The flight controller of a petrol-electric drone sits on the hull's flat upper plate, and its motion sensors need a soft bed. The controller weighs 60 g, and its flat base is 62 × 44 mm with 3 mm corners. It has no mounting holes, so it is stuck down.

The engine turns at 12,000 rpm and hangs on rubber, but some of its 200 Hz vibration still reaches the plate. The pad should lower it, not pass it on or amplify it. The controller must also stay level, because it measures tilt. Air reaches 50 °C. One pad per aircraft, 60 a year.

A pad under the whole base keeps the controller level and gives adhesive the most area, so the outline is 62 × 44 mm with 4 mm corners. It is laser-cut from 3 mm foam sheet, which needs no tool for 60 pieces.

The pad isolates only if the controller's natural frequency on it is below 200 / 1.41, about 140 Hz. For 60 g that allows a stiffness of 46 N/mm. Over 2,710 mm² and 3 mm of thickness, the foam's modulus must then stay below 46 × 3 / 2,710 = 0.05 MPa. Only a soft grade does that, and the chosen one has to be tested on a running aircraft.

The model, in CadQuery:

```python
"""Pilot pad."""

import cadquery as cq

PAD_T = 3
PILOT_SIZE = (62, 44, 30)

result = (
    cq.Workplane("XY")
    .box(*PILOT_SIZE[:2], PAD_T, centered=(True, True, False))
    .edges("|Z")
    .fillet(4)
)
```
